- Right outer body of a ride-on scrubber, and half its water tank: at least 28 L below z 650.
- Datum: x rearward, y from the centreline, z from the floor.
- Inner limits: y 200 above z 350 (batteries), y 248 below (frame) and behind x 930 (another tank). Outer limit: y 370. The bumper nose fills the room below z 559: back to x 233 at its top, 241 at z 414, and 251 from z 369 down.
- Wheel: centre x 1152, z 130, radius 130.
- Hood seam (x, z): (262, 812), (739, 1060), (1230, 927), rounded.
- Front joint: plane through (54, 242, 560), normal (1, 1, −0.44).
- M6 seats: underside z 350, y 222, x 300, 410, 900; inner face (x, z) 420 and 740, 790; 250, 620 and 760; 810, 823 and 877.
- 25 mm balance hose at (985, 249, 245).
- A 10 mm tube at the rear shows the level.
- Label recess in the outer face: x 880 to 1124, z 812 to 912.
- Low pockets must drain.
- Moulds: two halves, no metal inserts.
- 600 a year.

A hollow, closed body of this size, 600 times a year, suits rotational moulding: one cheap two-part mould, no seam to leak. HDPE, in a grade that resists stress cracking, stands up to detergent, and water fittings can be welded to it. The wall is 6 mm. The mould opens sideways.

The flat side toward the batteries would bulge under the water. A recess 44 mm deep, from x 400 to 890 and z 400 to 690, stiffens it.

The wheel arch has a 144 mm radius, 14 mm more than the tyre.

As drawn, the arch and the recess run square to the inner face, with no draft, and HDPE shrinks tight onto the mould there. Both need 2° before the mould is made; the arch gets it by widening, so that the tyre keeps its 14 mm.

Since the mould can't hold inserts, eleven blind pockets, 10 mm wide and 15 mm deep, are moulded in: nine for the listed seats, two for the level tube's clips. Threaded inserts are screwed into them, and the tank's skin stays whole. The three pockets on the underside lie across the mould's draw, so their pins must be pulled out through the mould's wall before it opens.

Moulded seats stray by up to 1%. Over the 320 mm between the two at z 790 that is 3 mm, and the 6.6 mm holes of the electronics tray screwed there allow only 0.6 mm. Those holes, and the ones that meet the seats at x 250, must be 10 mm, under 18 mm washers, before the parts are made. Over the 600 mm between the end seats on the underside it is 6 mm, and the frame's 10 mm holes allow only 4 mm. The frame's hole at x 900 must become a slot, 10 mm wide and 16 mm long in x, which makes that 7 mm.

Drilled afterwards are the 25 mm balance port, three drains at low points ahead of and behind the wheel and at the front, two 10 mm holes for the level tube, and a 5 mm air hole at z 945, above the water.

As drawn, the level tube starts at z 400, and over a third of the water lies below that and doesn't show. Its lower hole must move down the tube's line to x 1279, z 320, before the part is drilled.

CAD program (build123d, mm):

```python
"""Right wall."""

import math
from functools import cache
from build123d import *

def side_plane(y=0):
    """Sketch plane of a side view: x to the rear, z up, facing the rider's left."""
    return Plane.XZ.offset(-y)


def rounded(corners, inset=0.0):
    """A face from corners (u, v) or (u, v, radius), drawn in by inset."""
    points, edges, ends = [Vector(c[0], c[1]) for c in corners], [], []
    for before, here, after, corner in zip(points[-1:] + points, points, points[1:] + points[:1], corners):
        a, b = (before - here).normalized(), (after - here).normalized()
        radius, half = corner[2] if len(corner) > 2 else 0, math.acos(a.dot(b)) / 2
        back = radius / math.tan(half)
        ends.append((here + a * back, here + (a + b).normalized() * (radius / math.sin(half) - radius), here + b * back, radius))
    for (start, middle, end, radius), following in zip(ends, ends[1:] + ends[:1]):
        if radius:
            edges.append(Edge.make_three_point_arc(start, middle, end))
        if (following[0] - end).length > 1e-6:
            edges.append(Edge.make_line(end, following[0]))
    rim = Wire(edges)
    face = Face(rim.offset_2d(-inset) if inset else rim)
    return face if face.normal_at().Z > 0 else -face


def prism(plane, face, start, end):
    """A face laid on a plane and drawn out between two heights above it."""
    return Solid.extrude((plane.offset(start) * face).face(), plane.z_dir * (end - start))


def skin(stations, ease, inset=0.0):
    """A smooth wall round the plan, open at the rear. Each station is a profile of (x, half width, z) from the
    bottom up, the first on the front centre line; ease is the run-out of each crease, 0 where the line is soft."""
    ring = [[Vector(x, -y, z) for x, y, z in s] for s in stations[:0:-1]] + [[Vector(*p) for p in s] for s in stations]
    ring = [[a * 2 - b for a, b in zip(ring[0], ring[1])], *ring, [a * 2 - b for a, b in zip(ring[-1], ring[-2])]]

    def profile(t):
        span = min(max(int(t), 0), len(ring) - 4)
        f = t - span
        weights = ((1 - f) ** 3 / 6, (3 * f**3 - 6 * f**2 + 4) / 6, (-3 * f**3 + 3 * f**2 + 3 * f + 1) / 6, f**3 / 6)
        keys = [sum((p * w for p, w in zip(row, weights)), Vector()) for row in zip(*ring[span : span + 4])]
        poles = [keys[0]]
        for a, b, ease_a, ease_b in zip(keys, keys[1:], ease, ease[1:]):
            length = (b - a).length
            reach = [e / math.hypot(length, 3 * e) for e in (ease_a, ease_b)]
            poles += [a + (b - a) * reach[0]] * bool(ease_a) + [b + (a - b) * reach[1]] * bool(ease_b) + [b]
        cuts = [a + (b - a) * f for a, b in zip(poles, poles[1:]) for f in (0.25, 0.75)]
        return [poles[0], (poles[0] + poles[1]) / 2, *cuts[2:-2], (poles[-2] + poles[-1]) / 2, poles[-1]] if inset else poles

    sections = []
    for step in range(3 * (len(ring) - 3) + 1):
        poles = profile(step / 3)
        if inset:
            along = [b - a for a, b in zip(poles, profile(step / 3 + 0.001))]
            runs = [b - a for a, b in zip(poles, poles[1:])]
            normals = [[run.cross(way).normalized() for run in (a, b)] for a, b, way in zip(runs[:1] + runs, runs + runs[-1:], along)]
            poles = [p - (a + b) * (inset / (1 + a.dot(b))) for p, (a, b) in zip(poles, normals)]
        sections.append(Wire([Edge.make_bspline(poles, [0, 0, *range(len(poles) - 1), len(poles) - 2, len(poles) - 2], 2)]))
    return Shell.make_loft(sections).face()


def inside(block, wall, point):
    """What lies of a block within a skin: the part that holds the point."""
    return next(part for part in block.split(wall, Keep.ALL) if part.is_inside(point))


def flowing(face):
    """The same outline with its arcs as free curves, which meet a skin cleanly."""
    return Face(Wire([e.transform_geometry(Matrix()) if e.geom_type == GeomType.CIRCLE else e for e in face.edges()]))


def softened(solid, radius, where=lambda edge: True):
    """A moulding with its sharp edges rounded."""
    sides = {}
    for face in solid.faces():
        for edge in face.edges():
            sides.setdefault(edge, []).append(face)
    sharp = [e for e, f in sides.items() if len(f) == 2 and where(e) and f[0].normal_at(e @ 0.5).get_angle(f[1].normal_at(e @ 0.5)) > 52]
    return solid.fillet(radius, sharp)


def cushion(x0, x1, y0, y1, z0, z1, radius, grow=0.0):
    """A block with all its edges rounded, grown all round."""
    block = Solid.make_box(x1 - x0 + 2 * grow, y1 - y0 + 2 * grow, z1 - z0 + 2 * grow, Plane((x0 - grow, y0 - grow, z0 - grow)))
    return block.fillet(radius + grow, block.edges())


def dish(plane, corners, depth, radius, grow=0.0):
    """A recess of that outline and depth under a plane, with its floor rounded, grown all round."""
    block = prism(plane, rounded(corners, -grow), -depth - grow, 80)
    return block.fillet(radius + grow, block.faces().sort_by(Axis(plane.origin, plane.z_dir))[0].edges())


DOWN = (0, 0, -1)
AFT = (1, 0, 0)
LEFT = (0, -1, 0)
RIGHT = (0, 1, 0)
SIDES = (-1, 1)
CUT = Mode.SUBTRACT
PIPE_D = 21


def facing(point, way, across=None):
    """A place whose Z points that way. A screw's place is under its head, with Z toward the driver."""
    return Location(Plane(point, x_dir=across, z_dir=way))


def disc(d, u=0, v=0):
    return Face(Wire.make_circle(d / 2, Plane((u, v, 0))))


def opened(windows, holes):
    """Cuts a moulding's routed windows (plane, outline, depth) and drilled holes (place, diameter, depth)."""
    tools = [prism(plane, outline, -depth, 0) for plane, outline, depth in windows]
    tools += [prism(Plane(place), disc(d), -depth, 0.5) for place, d, depth, *_ in holes]
    add(tools, mode=CUT)


def for_fittings(seats, d):
    return [(seat, d, 9) for seat in seats]


POCKET_D = 10
POCKET_DEPTH = 15
POCKET_BOSS = 22.5


@cache
def pocket_form(wall=0):
    """The mould's pin for an insert's pocket; with a wall, the boss that the melt lays over it."""
    r, end = POCKET_D / 2 + wall, -POCKET_DEPTH - wall
    mouth = [(r, -wall - 2), (POCKET_BOSS / 2, 0.5 - wall), (0, 0.5 - wall)] if wall else [(r, 0), (0, 0)]
    return Solid.revolve((Plane.XZ * rounded([(0, end), (r, end, r - 1), *mouth])).face(), 360, Axis.Z)


TANK_WALL = 6
FRAME_TOP, BAY_FRONT, BAY_HALF, WING_HALF = 350, 208, 200, 248
REAR_X = 1152
REAR_R = 130
ARCH_R = 144
MITRE = Plane((54, 242, 560), z_dir=(1, 1, -0.44))
FILLET_INSIDE, ROOM_CORNERS = 1.6, [(66, 237, 569), (102, 202, 569), (257, 202, 352), (925, 202, 352), (925, 202, 1003)]
SEAM_FRONT = 812
SEAM = [(262, SEAM_FRONT, 420), (739, 1060, 700), (1230, 927)]
BODY_PROFILE = [(-40, 567), (-40, SEAM_FRONT), *SEAM, (1420, 927), (1420, 78), (REAR_X + ARCH_R, 78, 14),
                (REAR_X + ARCH_R, REAR_R + ARCH_R, ARCH_R), (1066, REAR_R + ARCH_R, ARCH_R), (1000, 160, 12), (846, 292, 20), (520, 217, 500), (255, 217, 14), (255, 370, 100), (246, 415, 100), (238, 567, 68)]
BODY_EASE = (0, 14, 14, 0, 12, 12, 14, 14, 0, 14, 14, 0)


def body_station(x, skirt, belt, belt_z, shoulder_z, waist, crease, crease_z, flank, seam, seam_z):
    """A section of the side wall at x: half widths of skirt, belt, waist, crease (root, edge), flank and seam, with their heights."""
    return [(x, skirt - 22, 30), (x, skirt, belt_z - 18), (x, belt, belt_z), (x, belt + 3, (belt_z + shoulder_z) / 2), (x, belt - 4, shoulder_z),
            (x, waist, shoulder_z + 28), (x, crease[0], crease_z - 22), (x, crease[1], crease_z), (x, flank, (crease_z + seam_z) / 2),
            (x, seam, seam_z - 7), (x, seam - 17, seam_z + 9), (x, seam - 30, seam_z + 50)]


def body_front(foot, flank, seam, roll):
    """A section of the front wall from (x, half width) at its foot, middle and seam, and the way in which its top rolls in."""
    x, y = foot
    low = [(x + d * roll[0], y - d * roll[1], z) for d, z in ((20, 30), (0, 204), (-10, 222), (-12, 300), (-8, 385), (8, 413), (16, 534), (0, 556))]
    return [*low, (*flank, 690), (*seam, SEAM_FRONT - 7), (seam[0] + 22 * roll[0], seam[1] - 17 * roll[1], SEAM_FRONT + 9),
            (seam[0] + 60 * roll[0], seam[1] - 30 * roll[1], SEAM_FRONT + 50)]


def body_rear(back, inward, across=None):
    """A section round the rear corner: so far ahead of the rear face, and so far in from the side or at one half width."""
    rows = [(1330, 292, 30), (1352, 312, 342), (1356, 340, 360), (1358, 343, 470), (1330, 338, 582), (1308, 310, 608), (1278, 309, 650), (1268, 309, 676),
            (1228, 306, 800), (1192, 294, 934), (1176, 282, 954), (1160, 278, 993)]
    return [(x - back, across or y - inward, z + (back * 0.27 if z > 900 else 0)) for x, y, z in rows]


BODY_STATIONS = [
    body_front((-3, 0), (38, 0), (95, 0), (1, 0)),
    body_front((5, 110), (47, 105), (106, 100), (1, 0)),
    body_front((36, 212), (84, 204), (152, 194), (0.95, 0.3)),
    body_front((52, 247), (104, 243), (178, 229), (0.7, 0.7)),
    body_front((95, 254), (144, 251), (220, 238), (0.3, 0.95)),
    body_front((190, 267), (215, 262), (270, 244), (0, 1))[:9] + [(270, 244, 818), (270, 227, 834), (270, 214, 875)],
    body_station(320, 288, 307, 222, 389, 281, (265, 282), 560, 274, 252, 842),
    body_station(430, 299, 320, 221, 409, 292, (282, 295), 576, 289, 268, 899),
    body_station(560, 311, 333, 232, 452, 303, (298, 305), 606, 303, 284, 967),
    body_station(700, 319, 342, 268, 504, 310, (310, 311), 660, 311, 294, 1009),
    body_station(850, 323, 347, 309, 547, 314, (314, 314), 690, 314, 298, 1018),
    body_station(1000, 324, 348, 345, 574, 316, (315, 315), 700, 313, 299, 994),
    body_rear(130, -5), body_rear(50, 0), body_rear(6, 8), body_rear(0, 0, 266), body_rear(3, 0, 250), body_rear(32, 0, 240), body_rear(70, 0, 232)]
TANK_FRONT = 935
FILLER_X, FILLER_Z, FILLER_Y, FILLER_D = 1037, 692, -292, 80
FILLER_RECESS = [(955, 780, 85), (1118, 780, 80), (1118, 612, 70), (880, 612, 42)]
BAY_RECESS = (400, 890, 244, 400, 690)  # from, to, half width, bottom, top; it stiffens the wall, and leaves 63 L in both side walls together, under the left one's filler, for the rated 57
LABEL_RECESS = [(880, 912, 22), (1124, 912, 22), (1124, 812, 22), (880, 812, 22)]


@cache
def tub(inset=0.0):
    """Both walls and the front of the body as one solid, or the room inside them."""
    block = prism(side_plane(), flowing(rounded(BODY_PROFILE, inset)), -400, 400)
    block -= Solid.make_box(1400, 2 * BAY_HALF - 40, 1200, Plane((BAY_FRONT + 100, 20 - BAY_HALF, 0)))
    block -= cushion(-100, 1500, -WING_HALF, WING_HALF, -50, FRAME_TOP, 8, inset)
    block -= cushion(TANK_FRONT - 8, 1500, -WING_HALF - 1, WING_HALF + 1, -60, 1200, 8, inset)
    return inside(block.solid(), skin(BODY_STATIONS, BODY_EASE, inset), (100, 0, 650))


@cache
def flank(side, grow=0.0):
    """The space that a side wall takes, behind the mitre at its front corner, grown all round."""
    block = Solid.make_box(2000, 400, 1400, Plane((-300, BAY_HALF - grow, -100))).split(MITRE.offset(-grow))
    block = block.fillet(9 + grow, [e for e in block.edges() if abs(e.center().Y - BAY_HALF + grow) < 0.1 and abs(e.center().Z - 600) < 1 and e.center().X < 600])
    return block if side > 0 else mirror(block, Plane.XZ)


@cache
def wall_blank(side, inset=0.0):
    """A side wall as moulded (side 1 is the right one), or the room in it, where the melt gathers in the corners."""
    label = dish(side_plane(-322), LABEL_RECESS, 19, 10, inset)
    wall = tub(inset) & flank(side, -inset)
    wall -= label if side < 0 else mirror(label, Plane.XZ)
    front, rear, half, bottom, top = BAY_RECESS
    wall -= cushion(front, rear, -half, half, bottom, top, 14, inset)
    if side < 0:
        wall -= dish(side_plane(FILLER_Y - 30), FILLER_RECESS, 30, 18, inset)
    return gathered(wall.solid(), side) if inset else softened(wall.solid(), TANK_WALL, off_butt)


def gathered(room, side):
    """The melt gathers along a room's sharp edges, and most in its corners."""
    room, cuts = softened(room, FILLET_INSIDE), []
    for x, y, z in ROOM_CORNERS:
        corner = Vector(x, side * y, z)
        way = room.closest_points(corner)[0] - corner
        cuts.append(Solid.make_cylinder(12, way.length + 1.2, Plane(corner, z_dir=way)))
    return (room - cuts).solid()


def off_butt(edge):
    """Whether an edge lies away from where the walls meet."""
    return (edge @ 0.5).X > BAY_FRONT + 1 or flank(1 if (edge @ 0.5).Y > 0 else -1).shell().distance_to(edge @ 0.5) > 0.1


LEDGE_SEATS = {s: [facing((x, s * 222, FRAME_TOP), DOWN) for x in (300, 410, 900)] for s in SIDES}  # screwed from below, where a screwdriver passes ahead of the scrub deck and behind it
DRAIN_SEATS = {s: [facing((x, s * (WING_HALF + 1), z), (0, -s, 0)) for x, z in ((996, 185), (1314, 95))] + [facing((330, 268, 217), DOWN)] * (s > 0) for s in SIDES}
BALANCE_D = 25
BALANCE_SEATS = [facing((985, s * (WING_HALF + 1), 245), (0, -s, 0)) for s in SIDES]
OUTLET = facing((330, -268, 217), DOWN, AFT)
TRAY_Z = 700
TRAY_SIDE = 102
TRAY_SEATS = {s: [facing((x, s * BAY_HALF, TRAY_Z + TRAY_SIDE - 12), (0, -s, 0)) for x in (420, 740)] for s in SIDES}
BULKHEAD_SEATS = {s: [facing((250, s * BAY_HALF, z), (0, -s, 0)) for z in (620, 760)] for s in SIDES}
STAY_FOOT = Vector(810, 0, 850)  # foot of the hood's gas spring; there is one on each side, so that the hood's hinge isn't twisted
STAY_BLOCK_SEATS = {s: [facing((STAY_FOOT.X, s * BAY_HALF, STAY_FOOT.Z + k * 27), (0, -s, 0)) for k in SIDES] for s in SIDES}
FITTING_D = 16
EMPTY_SWITCH = facing((355, -WING_HALF, 243), RIGHT)
FILLER = facing((FILLER_X, FILLER_Y, FILLER_Z), LEFT, AFT)
TETHER = Pos(-82, -42)
ELBOW_D = 10
VENTS = {s: facing((1000, s * (WING_HALF + 1), 945), (0, -s, 0)) for s in SIDES}  # air holes under the hood, well above the filler
SIGHT_ENDS = [Vector(1188, WING_HALF + 1, 850), Vector(1265, WING_HALF + 1, 400)]
SIGHT_SEATS = [facing(SIGHT_ENDS[0] * (1 - f) + SIGHT_ENDS[1] * f, LEFT, (SIGHT_ENDS[1] - SIGHT_ENDS[0]) * (1 if f < 1 else -1)) for f in (0, 0.3, 0.65, 1)]


def wall_inserts(side):
    return [*LEDGE_SEATS[side], *TRAY_SEATS[side], *BULKHEAD_SEATS[side], *STAY_BLOCK_SEATS[side], *(SIGHT_SEATS[1:3] if side > 0 else [FILLER * TETHER])]


def wall_holes(side):
    holes = for_fittings([BALANCE_SEATS[side > 0]], BALANCE_D) + for_fittings(DRAIN_SEATS[side], FITTING_D) + [(VENTS[side], 5, 9)]
    if side > 0:
        return holes + for_fittings(SIGHT_SEATS[::3], ELBOW_D)
    return holes + for_fittings([OUTLET], PIPE_D) + for_fittings([EMPTY_SWITCH], FITTING_D)


def wall_windows(side):
    return [(Plane(FILLER).offset(1), disc(FILLER_D), 9)] if side < 0 else []


outside = wall_blank(1)
room = wall_blank(1, TANK_WALL)
windows = wall_windows(1)
holes = wall_holes(1)
seats = wall_inserts(1)
wall = TANK_WALL

with BuildPart() as piece:
    add(outside)
    add(room - [at * pocket_form(wall) for at in seats] if seats else room, mode=CUT)
    if seats:
        add([at * pocket_form() for at in seats], mode=CUT)
    opened(windows, holes)

result = piece.part
```
